- Job: hold a camera and a ring light over a floor window in a mobile robot, and keep the light out of the lens. The camera reads 40 mm floor codes up to 10 mm off centre.
- Datum: top of the robot's floor plate, on the optical axis. The floor is 18.5 mm below it.
- Plate: 3 mm thick, with a 72 mm hole, covered by a clear pane 80 mm across and 2 mm thick that is glued on top of the plate. Four 3.4 mm holes on a 64 mm square take the funnel's 2.9 mm tapping screws from below.
- Ring light: board 80 mm across and 1.6 mm thick with a 53 mm hole; back face at 10 mm, LEDs facing down on a 68 mm circle; two screw holes 70 mm apart; its lead leaves sideways, 30° clockwise from the line of the screw holes, seen from above.
- Camera: 33 mm square board with its underside at 48 mm; four holes on a 28 mm square; the lens is 14 mm across and reaches 18 mm down.
- Drives: one on each side, along y, ending 21 mm from the optical axis. Between 32 and 50 mm out their underside is 17.5 mm above the datum, and comes down to 12.8 mm as the axle rocks.
- Indoors, dusty, with vibration from driving.
- 40 a year.

Light can reach the lens directly or by reflection in the pane, so the wall between them has to go almost down to the glass. A glossy floor code would also mirror the LEDs into the lens, 22 mm from the centre of the view. No baffle stops that, so the codes must be matt. I print the funnel in black PA12: the baffle, cone and screw bosses come out as one piece without a tool.

- The baffle ends 0.7 mm above the pane with a 48 mm mouth. From the lens front at 30 mm, that opens a field of 48 x 48.5/27.3 = 85 mm on the floor. A 40 mm code, 57 mm across its corners, stays in view 14 mm off centre.
- That gap takes up the print's tolerance of about 0.3 mm, 0.2 mm in the pane's thickness and 0.1 mm of glue, 0.6 mm together. With a gap of 0.2 mm the baffle could stand 0.4 mm too low, press on the pane and hold the skirt off the plate. Cast sheet varies by more than 0.2 mm, so I ask the pane's designer for extruded sheet.
- At its widest the gap is 0.7 + 0.3 + 0.2 = 1.2 mm. The line from the middle of the lens past the baffle's edge, mirrored in the underside of the pane, then meets the ring board 24 + 24 x 7.8/27 + 1.8 = 32.7 mm from the axis, where 1.8 mm is the way through the pane and back. The LEDs stand at 34 mm, so their mirror images stay hidden.
- The baffle is 51 mm across at its widest, so the ring board's 53 mm hole passes over it from below.
- The skirt is 86 mm across and 82 mm inside, which encloses the pane. The board's back lies flat on the roof at 10 mm.
- A notch in the skirt lets the lead out. It is 9 mm wide and 10 mm high, far more than the lead fills, so foam closes the rest. Otherwise dust would settle on top of the pane, which can't be wiped with the funnel on. The foam is a black closed-cell block 11 mm wide, 12 mm high and 5 mm deep, slit from below for the lead and glued to the sides of the notch. Screwing the funnel down squeezes it onto the plate.
- A 38 mm square cap carries the camera, 2 mm clear of the drive on each side. The top of the roof, at 12 mm, stays 0.8 mm below the drives at their lowest. All screws cut their own threads in pilot holes.

CAD program (CadQuery, mm):

```python
"""Funnel. Holds ring light and camera over the floor window, and keeps the one out of the other."""

import cadquery as cq

SIDES = (-1, 1)


def four(x, y):
    return [(i * x, j * y) for i in SIDES for j in SIDES]


PILOT = {2.2: 1.7, 2.9: 2.3}
FUNNEL_D, FUNNEL_WALL, FUNNEL_ROOM, FUNNEL_H, FUNNEL_BORE, FUNNEL_CAP = 86, 2, 10, 48, (36, 26), 38
BAFFLE_D, BAFFLE_WALL, BAFFLE_GAP = 48, 1.5, 0.7  # it reaches almost down to the pane inside the ring of LEDs, so that the lens sees neither them nor their mirror images; the gap takes up print, pane and glue
FUNNEL_SCREWS, CAMERA_SCREWS, PANE = four(32, 32), four(14, 14), (80, 2)
RING_HOLES = [(-35, 0), (35, 0)]
RING_PLUG_ANGLE = -30
RING_PLUG_R = 35


def cone(d1, d2):
    return cq.Solid.makeCone(d1 / 2, d2 / 2, FUNNEL_H - FUNNEL_ROOM, pnt=cq.Vector(0, 0, FUNNEL_ROOM))


roof, (wide, narrow) = FUNNEL_ROOM + FUNNEL_WALL, FUNNEL_BORE
mouth = PANE[1] + BAFFLE_GAP

cap = (
    cq.Workplane("XY", origin=(0, 0, FUNNEL_H - 6))
    .rect(FUNNEL_CAP, FUNNEL_CAP)
    .extrude(6)
    .edges("|Z")
    .fillet(4)
)
baffle = (
    cq.Workplane("XZ")
    .polyline([
        (BAFFLE_D / 2, mouth),
        (BAFFLE_D / 2 + BAFFLE_WALL, mouth),
        (wide / 2 + FUNNEL_WALL, FUNNEL_ROOM),
        (wide / 2, FUNNEL_ROOM),
    ])
    .close()
    .revolve(360, (0, 0), (0, 1))
)
notch = (
    cq.Workplane("XY")
    .box(FUNNEL_D, 9, FUNNEL_ROOM, centered=(False, True, False))
    .translate((RING_PLUG_R, 0, 0))
    .rotate((0, 0, 0), (0, 0, 1), RING_PLUG_ANGLE)
)

result = (
    cq.Workplane("XY")
    .circle(FUNNEL_D / 2)
    .extrude(roof)
    .union(cq.Workplane("XY").pushPoints(FUNNEL_SCREWS).circle(6).extrude(roof))
    .union(cq.Workplane("XY").pushPoints(RING_HOLES).circle(3.5).extrude(FUNNEL_ROOM + 7))
    .union(cq.Workplane(obj=cone(wide + 2 * FUNNEL_WALL, narrow + 2 * FUNNEL_WALL)))
    .union(cap)
    .cut(cq.Workplane("XY").circle(FUNNEL_D / 2 - FUNNEL_WALL).extrude(FUNNEL_ROOM))
    .cut(cq.Workplane(obj=cone(wide, narrow)))
    .cut(
        cq.Workplane("XY", origin=(0, 0, FUNNEL_ROOM))
        .pushPoints(RING_HOLES)
        .circle(PILOT[2.2] / 2)
        .extrude(5.5)
    )
    .union(baffle)
    .cut(notch)  # the ring light's lead leaves here, through a block of foam that fills the notch
    .cut(cq.Workplane("XY").pushPoints(FUNNEL_SCREWS).circle(PILOT[2.9] / 2).extrude(9))
    .cut(
        cq.Workplane("XY", origin=(0, 0, FUNNEL_H))
        .pushPoints(CAMERA_SCREWS)
        .circle(PILOT[2.2] / 2)
        .extrude(-6)
    )
)
```
